In a plug-in relay, this part carries load current from a hollow plug pin to the flat stem of a fixed contact. There are two poles, mirror images of each other.
- Datum: the pin's axis, at the floor of the base. Up is away from the pin's tip.
- The pin's mouth is 0.4 mm above the floor and its bore is 1.76 mm. The tip is 13.2 mm below the floor, and the bore is only 1.3 mm over its last 0.5 mm. All tips are later dipped in solder.
- The stem is parallel to the pin, 2.2 mm wide, and bare from 4.6 to 8 mm above the floor. Its centreline is 6.36 mm outward of the datum and its near face 4.96 mm forward.
- The part enters the pin from above.
- Current is 5 A at 250 V AC, in panels up to 55 °C.
- 1,000,000 are needed a year.

The part has to reach the solder at the pin's tip and lie flat on a stem that is offset in two directions. Bare 1 mm copper wire, cranked on a wire former, does both. It passes the 1.3 mm tip and leaves room for solder. About 25 mm of it has 0.0172 × 0.025 / 0.785 = 0.55 mΩ, so 5 A makes only 14 mW.

The crank lies in one plane, so the same wire, turned about the pin, serves both poles. From the pin's axis to the wire's place on the stem is √(6.36² + 4.46²) = 7.77 mm. The wire leans 0.15 mm against the side of the tip, which makes the crank 7.62 mm.

Both bends have a 1.2 mm radius. The lower one starts just above the pin's mouth, so the wire enters straight. The upper one leaves 1.9 mm of straight wire on the stem for a spot weld.

The model, in build123d:

```python
"""NC link.

x runs up from the floor of the base and y along the crank, toward the stem.
The origin is on the wire's own axis, 0.15 from the pin's axis toward the stem."""

from math import cos, hypot, radians, sin
from build123d import *

PIN_L = 10
PIN_CIRCLE = 17.45
TIP_HOLE = 1.3
RING_H = 0.8
FLANGE = 2.4
HINGE_X, POLE_Z = 40.9, 5.2  # the edge of the yoke on which the armature rocks
SWING = 2.8  # degrees
ARM_T = 1.52
SHIELD_T = 1
CARRIER_Z = ARM_T + SHIELD_T
POLE_Y, CONTACT_X = 9.7, 14.3
BLADE_T = 0.3
BLADE_Z = CARRIER_Z + 1.5
KINK_X = 26.2
KINK = 1
CONTACT_H = 1
GAP = 0.9  # set by bending the brackets
BRACKET_T = 0.91
LINK_D, LINK_R, LINK_X0, LINK_X1 = 1, 1.2, -FLANGE - RING_H - PIN_L, 6.8
LINK_KNEES, LINK_LEAN = (1.4, 4), (TIP_HOLE - LINK_D) / 2  # a link lies against the side of the pin's tip
REST = Pos(HINGE_X, 0, POLE_Z) * Rot(0, SWING, 0) * Pos(-HINGE_X, 0, 0)
TIP = Pos(KINK_X, 0, BLADE_T / 2) * Rot(0, KINK, 0) * Pos(CONTACT_X - KINK_X, 0, 0)
MOVING_Z = (REST * Pos(0, 0, BLADE_Z) * TIP).position.Z
REACH = BLADE_T / 2 + 2 * CONTACT_H
NC_Z = MOVING_Z + REACH  # faces of the brackets that carry the fixed contacts
NO_Z = MOVING_Z - REACH - GAP
BRACKET_ZS = (NC_Z, NO_Z - BRACKET_T)
PINS = {n: (PIN_CIRCLE / 2 * sin(radians(45 * n - 22.5)), -PIN_CIRCLE / 2 * cos(radians(45 * n - 22.5)))
        for n in range(1, 9)}


def link_span(pin, bracket_z):
    """From the axis of a pin to that of a wire lying on a bracket's stem: across, and toward the front."""
    return POLE_Y - PINS[pin][0], bracket_z - LINK_D / 2 - PINS[pin][1]


NC_SPAN = link_span(4, BRACKET_ZS[0])
NC_CRANK = hypot(*NC_SPAN) - LINK_LEAN
crank = NC_CRANK

with BuildPart() as wire:
    with BuildLine():
        FilletPolyline((LINK_X0, 0), (LINK_KNEES[0], 0), (LINK_KNEES[1], crank), (LINK_X1, crank), radius=LINK_R)
    with BuildSketch(Plane.YZ.offset(LINK_X0)):
        Circle(LINK_D / 2)
    sweep()

result = wire.part
```
